- Floor of the bay where boards enter an etching machine. It returns drips to the sump below and holds the sump's sensors.
- u runs down the slope from the left wall's inner face, y from the cabinet's front, z from the bench.
- PVC walls: front and rear inner faces at y 8 and 390; upright chamber wall 118 mm from the left wall.
- It falls 5° toward the chamber, its underside at z 413 on the left. The chamber wall has a drain slot, y 180–256, z 408–418. The bath reaches z 398.
- Loose filler plug 60 × 136 mm, lip 8 mm all round, centred at u 56, y 124.
- Screwed in from above, at u/y: float switch M30 × 1.5, 88/224; probe M8, 67/251; cut-out M12 × 1.5, 23/224; cable glands M12 × 1.5, 68/365 and 90/365.
- Ferric chloride, 40 °C. 60 needed yearly.

Drips must run back to the bath, and five fittings need threads in the same plate. Rigid PVC stands ferric chloride at 40 °C and welds to the walls. It is routed from sheet, then tapped.

The sheet is 8 mm thick, so the M12 × 1.5 fittings engage about five turns and need no nuts underneath, over the bath.

Its length of 117.8 mm brings the upper edge against the chamber wall at the 5° slope. There the upper face lies at z 410.7, which leaves 7 mm of the drain slot open above it. The lower edge stays about 5 mm clear of a full bath. Front and rear edges have 0.1 mm of play, so the plate can be laid in before welding.

The filler opening is 61 × 137 mm. The plug drops in with 0.5 mm a side, and its lip still rests on the floor all round.

The model, in build123d:

```python
"""Feed floor, drawn flat: x is the brief's u, and z runs up from the underside."""

import math
from build123d import *

CUT = Mode.SUBTRACT
WALL = 10
PANE = 8
CORNER = 3
FIT = 0.1
GAP = 1  # play of the filler plug in its opening, both sides together
SMALL_GLAND = (12, 1.5)
PROBE_THREAD = (8, 1.25)
CUT_OUT_THREAD = (12, 1.5)
FLOAT_THREAD = (30, 1.5)
DEPTH = 400
REAR_Y = DEPTH - WALL
CHAMBER_X0 = 128
FEED_SLOPE = 5
FEED_FLOOR_L = (CHAMBER_X0 - WALL) / math.cos(math.radians(FEED_SLOPE)) - PANE * math.tan(math.radians(FEED_SLOPE))
HATCH_X = 56
HATCH_Y = 124
HATCH_W = 60
HATCH_L = 136
HEATER_GLANDS = [(u, 365) for u in (68, 90)]  # the heaters' leads rise through the feed floor
FLOAT_AT = (88, 224)
PROBE_AT = (67, 251)
CUT_OUT_AT = (23, FLOAT_AT[1])


def span(u0, u1, v0, v1, r=0, grow=0, mode=Mode.ADD):
    """A rectangle between four edges, in the open sketch."""
    w, h = u1 - u0 + 2 * grow, v1 - v0 + 2 * grow
    with Locations(((u0 + u1) / 2, (v0 + v1) / 2)):
        RectangleRounded(w, h, r + grow, mode=mode) if r else Rectangle(w, h, mode=mode)


def holes(d, *places):
    """Round holes in the open sketch."""
    with Locations(*places):
        Circle(d / 2, mode=CUT)


with BuildPart() as floor:
    with BuildSketch():
        span(0, FEED_FLOOR_L, PANE + FIT, REAR_Y - FIT)
        with Locations((HATCH_X, HATCH_Y)):
            RectangleRounded(HATCH_W + GAP, HATCH_L + GAP, CORNER, mode=CUT)
        holes(SMALL_GLAND[0], *HEATER_GLANDS)
        for size, place in ((FLOAT_THREAD, FLOAT_AT), (PROBE_THREAD, PROBE_AT), (CUT_OUT_THREAD, CUT_OUT_AT)):
            holes(size[0], place)
    extrude(amount=PANE)

result = floor.part
```
